- Locks a removable jaw to the bar of a clamp and carries the whole clamping force.
- Datum: z up from the bar's middle plane.
- Bar: 5 mm thick, hole 6.2 mm.
- Jaw, glass-filled nylon: hole tapering from 6.45 mm at z -13.5 to 6.2 mm at z -2.6 below the bar, and about 6.25 mm from z 2.6 to 5.5 above it.
- A plastic carrier, between z -18 and -13.5, is moulded round the pin's lower end. It pulls the pin down by 8 mm, which must free the bar.
- Load: 900 N along the bar, across the pin.
- The pin goes in by feel, with the holes not quite in line.
- Damp workshop.
- 100,000 a year.

Shear hardly troubles a steel pin here: 900 / (2 x 28.3) = 16 MPa at 6 mm. The nylon above the bar matters more. The pin bears there over 2 mm, short of its rounded tip. If that takes half the load, it sees 450 / (6 x 2) = 38 MPa, so I fill the holes with a 6 mm shank.

Length comes from the travel. The tip stands at z 5.2 when locked, in the upper wall and 0.3 mm below its top. Drawn down 8 mm it sits at -2.8, which is 0.3 mm below the bar.

A 9 x 1.6 mm head anchors the pin in the carrier, and the pin is 21.8 mm long overall. The tip has a 0.6 mm radius to find its way into the holes.

Head and shank are all there is, so it is headed from 23MnB4 wire in one blow, with no turning. It is then hardened to 32 HRC and zinc plated against damp.

CAD program (CadQuery, mm):

```python
"""Lock pin, tip up. Its z 0 is the head's underside, 16.6 mm below the bar's middle plane when locked."""

import cadquery as cq

EDGE_R = 0.6
PIN_D = 6
PIN_L = 21.8
PIN_HEAD_D = 9
PIN_HEAD_H = 1.6

pin = (
    cq.Workplane("XY")
    .circle(PIN_HEAD_D / 2)
    .extrude(PIN_HEAD_H)
    .edges("%CIRCLE")
    .fillet(0.3)
)
shank = (
    cq.Workplane("XY")
    .circle(PIN_D / 2)
    .extrude(PIN_L)
    .faces(">Z")
    .edges()
    .fillet(EDGE_R)
)

result = pin.union(shank)
```
